- What it does: covers the connector box of a motor drive, and carries the M4 earth terminal where a customer can reach it.
- Datum: the middle of the opening's rear edge, on the box's rim.
- Opening: 60.4 × 46.2, corners R5 at the rear and R8 in front.
- Outside of the rim: 56.9 wide, ending 63.2 ahead of the datum, with front corners R3.
- Threads in the rim: four M2.5, 7 deep, at 0.2 behind and 60.2 ahead, 25.6 to each side.
- Gasket: 1 mm foam on the rim, to be squeezed by about a third.
- The rear cover's joint crosses the rim 3.0 to 3.65 behind the datum and must be covered too.
- A cable insert slides into each side wall from above, and its top ends level with the rim. Their grooves open 5.2 to 56.8 ahead of the datum, 24.9 to 27.4 to each side. The gasket must cover these joints, and the lid holds the inserts down.
- Mated plugs reach up to 4.6 below the rim.
- Room: 24 above the rim, 65 wide.
- Opened by customers with a screwdriver; splashes to IP54; parcel handling.
- 10,000 a year.

Customers will tighten this by feel, so the squeeze can't depend on them. Four lands, 4.5 across and 0.65 high, meet the rim and stop the lid with the 1 mm gasket pressed by 35%.

Zinc, die-cast, gives a stiff 2.2 mm skin with the screw holes already in it; only the earth thread is cut afterwards. A lip, 1.2 thick with 0.2 of play, drops into the opening. It copies the unequal corners, so the lid can't go on reversed. The rear edge reaches 6.4 behind the opening and covers the cover's joint.

The screw heads sit in recesses open to the outside, so water runs off. The earth screw has a raised pad on top and a boss beneath, in a front corner. The boss ends 4.35 below the rim, just above the height of the plugs. Its M4 hole is blind, with 7.8 of thread, because a through hole would let water past the gasket.

Lid and housing are painted, and paint would break the earth's path, as the foam doesn't conduct. So the pad, its thread and the whole underside, with the four lands, are masked before painting. Masking the lands alone would upset the squeeze: with 0.06 of paint on the lid and as much on the rim, the gasket's gap would fall to 0.53, and press it by 47%. A thin trivalent passivation under the paint stays on the masked faces: it conducts, and slows white rust where splashes reach. The housing's designer is asked for the same on the whole rim, so no edge of paint holds a land off.

CAD program (build123d, mm):

```python
"""Lid. x = 0 is the motor's flange face, +x is ahead, and z = 0 is the face on the gasket. The brief's datum lies at (-128.4, 0, -0.65)."""

import math
from functools import cache
from build123d import *

CAST_R = 0.8
CORE_DRAFT = 2
GASKET_GAP = 0.65
NOSE_X = -64.8
PARTING_Z, TOP_Z = 57.6, 85.6  # heights of the housing's parting line and rim above the drive's underside
HOUSING_W = 57.4
DRAFT = 0.5
NOSE_R = 3.4
SCREW_Y = 25.6
LID_SCREW_X = (-128.6, -68.2)
BOX_R = (8, 5)
BOX_HALF = 23.1
BOX_X = (-128.4, -68)
HEIGHT, LID_REAR_X, LID_DRAFT = 91.8, -134.8, 1.5
LID_Z = TOP_Z + GASKET_GAP
LID_H = HEIGHT - LID_Z
EDGE_R, RECESS_D, RECESS_H = 0.6, 6.2, 4
SEAT_H = 4.4 - GASKET_GAP
EARTH_AT, EARTH_PAD_D, EARTH_PAD_H = (-76, 18.5), 8.4, 0.4
EARTH_BOSS_D, EARTH_BOSS_L, EARTH_CORE, EARTH_THREAD = 8.6, 5, (2.8, 8), 7.8  # the hole is blind, so that it doesn't pass the gasket by
SKIN, LIP_H, LIP_T, LIP_PLAY = 2.2, 1.4, 1.2, 0.2  # wall and locating lip
SCREW_HOLE = 3.1  # cored, at its wide end
LAND_D = 4.5  # the lands and the earth pad carry the earth: mask the pad, the M4 thread and the whole underside before painting
THREADS = {2.5: (0.45, 2.05), 3: (0.5, 2.5), 4: (0.7, 3.3)}
DRILL_POINT = 140
DOWN = (Align.CENTER, Align.CENTER, Align.MAX)


def lean(length, degrees):
    return length * math.tan(math.radians(degrees))


def drill_depth(thread, length):
    """Depth of the full diameter under a tapped hole."""
    return length + 2 * THREADS[thread][0]


LID_SCREWS = [(x, side * SCREW_Y) for x in LID_SCREW_X for side in (-1, 1)]
LID_RECESSES = [(0, -1), (0, 1), (1, -1), (1, 1)]  # the sides toward which each screw's recess is open
TOP_HALF = HOUSING_W / 2 - lean(TOP_Z - PARTING_Z, DRAFT)


def turned(*points):
    """A body of revolution about z through (radius, z) points."""
    with BuildPart() as body:
        with BuildSketch(Plane.XZ):
            Polygon(*points, align=None)
        revolve(axis=Axis.Z)
    return body.part


def drafted(outline, amount, angle, z=0.0):
    """The outline, laid at height z and extruded up or down, with its sides leaning in by the draft angle."""
    with BuildPart() as body:
        with BuildSketch(Plane.XY.offset(z)):
            add(outline)
        extrude(amount=amount)
        sides = body.faces().filter_by(Plane.XY, reverse=True)
        draft(sides, Plane((0, 0, z), z_dir=(0, 0, amount)), angle)
    return body.part


@cache
def tapped_hole(thread, length):
    """A blind tapped hole down from z = 0, with its lead-in and drill point."""
    r, core, deep = thread / 2, THREADS[thread][1] / 2, drill_depth(thread, length)
    return turned((0, 0), (r + 0.2, 0), (r, -0.2), (r, -length), (core, -length), (core, -deep), (0, -deep - lean(core, 90 - DRILL_POINT / 2)))


def cored_hole(diameter, depth, floor_r=0.0):
    """A tapered hole down from z = 0."""
    with BuildPart() as hole:
        Cone(diameter / 2 - lean(depth, CORE_DRAFT), diameter / 2, depth, align=DOWN)
        if floor_r:
            fillet(hole.edges().sort_by(Axis.Z)[0], floor_r)
    return hole.part


def plan(x0, x1, half, front_r, rear_r=0.0):
    """A rectangle seen from above, with its corners rounded."""
    with BuildSketch() as outline:
        with Locations(((x0 + x1) / 2, 0)):
            Rectangle(x1 - x0, 2 * half)
        fillet(outline.vertices().group_by(Axis.X)[-1], front_r)
        if rear_r:
            fillet(outline.vertices().group_by(Axis.X)[0], rear_r)
    return outline.sketch


def box_outline(inset=0.0):
    """The top opening."""
    return plan(BOX_X[0] + inset, BOX_X[1] - inset, BOX_HALF - inset, BOX_R[0] - inset, BOX_R[1] - inset)


def lid_outline(inset=0.0):
    back = HOUSING_W / 2 - TOP_HALF + inset  # the housing leans in by its draft
    return plan(LID_REAR_X + inset, NOSE_X - back, TOP_HALF - inset, NOSE_R - back, 1)


def open_round(radius, side_x, side_y):
    """A circle that is drawn out toward one side, or toward two at a corner."""
    with BuildSketch() as outline:
        Circle(radius)
        with Locations(*[(x * radius, y * radius) for x, y in ((side_x, 0), (0, side_y), (side_x, side_y)) if x or y]):
            Rectangle(2 * radius, 2 * radius)
    return outline.sketch


def screw_recess(sides, seat):
    """Takes a screw's head above z = 0 and its shank below."""
    with BuildPart() as recess:
        with BuildSketch(Plane.XY.offset(RECESS_H)):
            add(open_round(RECESS_D / 2 + lean(RECESS_H, CORE_DRAFT), *sides))
        extrude(amount=-RECESS_H, taper=CORE_DRAFT)
        add(cored_hole(SCREW_HOLE, seat + GASKET_GAP))
    return recess.part


def screw_land():
    with BuildPart() as land:
        Cone(LAND_D / 2 - lean(GASKET_GAP, CORE_DRAFT), LAND_D / 2, GASKET_GAP, align=DOWN)
    return land.part


@cache
def lid_casting():
    """z = 0 lies on the gasket."""
    with BuildPart() as lid:
        extrude(lid_outline(), amount=LID_H, taper=LID_DRAFT)
        fillet(lid.edges().group_by(Axis.Z)[-1], EDGE_R)
        add(drafted(box_outline(LIP_PLAY), -LIP_H, CORE_DRAFT))
        with BuildPart(mode=Mode.SUBTRACT) as hollow:
            add(drafted(box_outline(LIP_PLAY + LIP_T), LIP_H + LID_H - SKIN, CORE_DRAFT, -LIP_H))
            fillet(hollow.edges().group_by(Axis.Z)[-1], CAST_R)
        with Locations(Location((*EARTH_AT, LID_H - SKIN / 2), (0, 0, 180))):  # boss and pad of the earth screw
            add(cored_hole(EARTH_BOSS_D, LID_H - SKIN / 2 + EARTH_BOSS_L))
        with BuildSketch(Plane.XY.offset(LID_H)):
            with Locations(EARTH_AT):
                Circle(EARTH_PAD_D / 2)
        extrude(amount=EARTH_PAD_H, taper=20)
        with Locations((*EARTH_AT, LID_H + EARTH_PAD_H)):
            add(cored_hole(*EARTH_CORE), mode=Mode.SUBTRACT)
        with Locations(*LID_SCREWS):
            add(screw_land())
        for at, sides in zip(LID_SCREWS, LID_RECESSES):
            with Locations((*at, SEAT_H)):
                add(screw_recess(sides, SEAT_H), mode=Mode.SUBTRACT)
    return lid.part


with BuildPart() as lid:
    add(lid_casting())
    with Locations((*EARTH_AT, LID_H + EARTH_PAD_H)):
        add(tapped_hole(4, EARTH_THREAD), mode=Mode.SUBTRACT)

result = lid.part
```
